A torch cable, 45 mm over its coupling, runs through the hollow fourth axis of a welding robot. Four 4 mm wires run through the same hollow. I need something between them, so that the cable cannot chafe the wires or itself.

It turns with the forearm, 155 degrees each way at up to 420 deg/s, while the cable slides and twists inside. Measure back from the front face of the neck casting. There the neck has a recess of 72 mm diameter, 3 deep, then a 60 mm bore to 12, then a 74 mm bore to its end at 71, which the gear behind it carries on to 122. The wires need the outer 6 mm of that last bore's radius. Behind lies open space, up to a fixed rubber grommet at 156. The forearm closes the front, 0.3 mm off the neck's face, with a 66 mm hole. 1,500 are needed yearly.

The cable rubs here all its life, so the surface matters most. Acetal is slippery without grease, does not score a cable's jacket and does not conduct.

The shape is a tube with a collar, turned from tube stock, with no mould to pay for. Its bore is 54 mm, 4.5 mm clear of the coupling on each side. Outside it is 59.9 mm, a sliding fit in the neck's 60 mm bore. That leaves 7 mm of radius for the wires in the 74 mm bore.

The collar, 71.9 mm across and 3 thick, drops into the neck's recess. The forearm's 66 mm hole overlaps it by about 3 mm all round and keeps it in, so it needs no screws. The liner is 152 mm long and stops 4 mm short of the fixed grommet. The bore's edges have 0.5 mm chamfers where the cable enters and leaves.

The model, in FreeCAD:

```python
"""Liner. It lies along z, which points forward; the neck's front face is at z = 238."""

import FreeCAD as App
import Part
from FreeCAD import Vector

LEAD = 0.5  # lead-in chamfer
SLIP = 0.1
RUN = 0.1

ELBOW_REAR = 80
ROOT_X = 234

bore = 54 / 2
body = (60 - SLIP) / 2
flange = (72 - RUN) / 2
rear = ELBOW_REAR + 6
shoulder = ROOT_X + 1
front = ROOT_X + 4

# Corners (r, z)
LINER = [
    (bore + LEAD, rear),
    (body - LEAD, rear),
    (body, rear + LEAD),
    (body, shoulder),
    (flange - LEAD, shoulder),
    (flange, shoulder + LEAD),
    (flange, front - LEAD),
    (flange - LEAD, front),
    (bore + LEAD, front),
    (bore, front - LEAD),
    (bore, rear + LEAD),
]

points = [Vector(r, 0, z) for r, z in LINER]
profile = Part.Face(Part.makePolygon(points + points[:1]))

result = profile.revolve(Vector(0, 0, 0), Vector(0, 0, 1), 360)
Part.show(result)
```
